When a robot joint loses power, two pins rise and stop this toothed wheel, which otherwise turns with the motor at up to 3,100 rpm. It is clamped between two friction pads, Ø28.3 inside and Ø39 outside, on a Ø28 shaft. The pads let the motor slip on after the stop, at up to 3.1 N m.

The pins are Ø4 and hardened to 60 HRC. They stand opposite each other, 24.5 mm from the axis, and rise to 1.8 mm above the wheel's underside. The joint's gear ratio is 101, and the joint may sag by no more than 1° before it is caught. A lever ring with a Ø58.6 opening surrounds the wheel.

The blow of the stop comes from the wheel's own mass, so keep that down. Yearly need: 1,800.

Four teeth answer the sag limit. Two opposite pins meet the next pair within a quarter turn at most, and 90° / 101 is 0.9° at the joint. More teeth would leave a rising pin less room to enter between them.

The teeth reach 26.5 mm from the axis, so a pin bears over its full width, and they clear the lever ring by 2.7 mm. Their roots are wider than their tips and have 0.8 mm fillets. Once the pads slip, each pin carries 3.1 / 0.0245 / 2 = 63 N, which is little. The first blow counts for more, so the star is only 2 mm thick and weighs about 12 g.

Its Ø40 hub covers the pads fully. The eye is plain and 0.2 mm larger than the shaft, because only the pads may drive it.

C45 is laser cut to shape and then hardened, since soft teeth would be dented by the pins.

CAD program (CadQuery, mm):

```python
"""Large ratchet."""

import math
import cadquery as cq

GUIDES = (45, 135, 225, 315)
RATCHET = 2


class Large:
    """The module of J1, J2 and J3."""

    bearing = (15, 21, 7)
    guide_r = 24.5
    tail_r = bearing[0] - 1  # of the motor shaft under clutch and code ring
    clutch_r = guide_r - 5


def at_radius(edge, r):
    v = edge.Center()
    return abs(math.hypot(v.x, v.y) - r) < 0.01 and min(abs(v.x), abs(v.y)) > 1


j = Large

hub_radius = j.clutch_r + 0.5
width = 7.5
tip = width - 2 * width / math.tan(math.radians(75))
inner, outer = j.guide_r - 1.75 - width / 2, j.guide_r - 1.75 + width / 2

arm = (
    cq.Workplane("XY")
    .polyline([(inner, -width / 2), (outer, -tip / 2), (outer, tip / 2), (inner, width / 2)])
    .close()
    .extrude(RATCHET)
)

star = cq.Workplane("XY").circle(hub_radius).extrude(RATCHET)
for angle in GUIDES:
    star = star.union(arm.rotate((0, 0, 0), (0, 0, 1), angle))

result = (
    star.edges("|Z")
    .filter(lambda e: at_radius(e, hub_radius))
    .fillet(0.8)
    .cut(cq.Workplane("XY").circle(j.tail_r + 0.1).extrude(RATCHET))
)
```
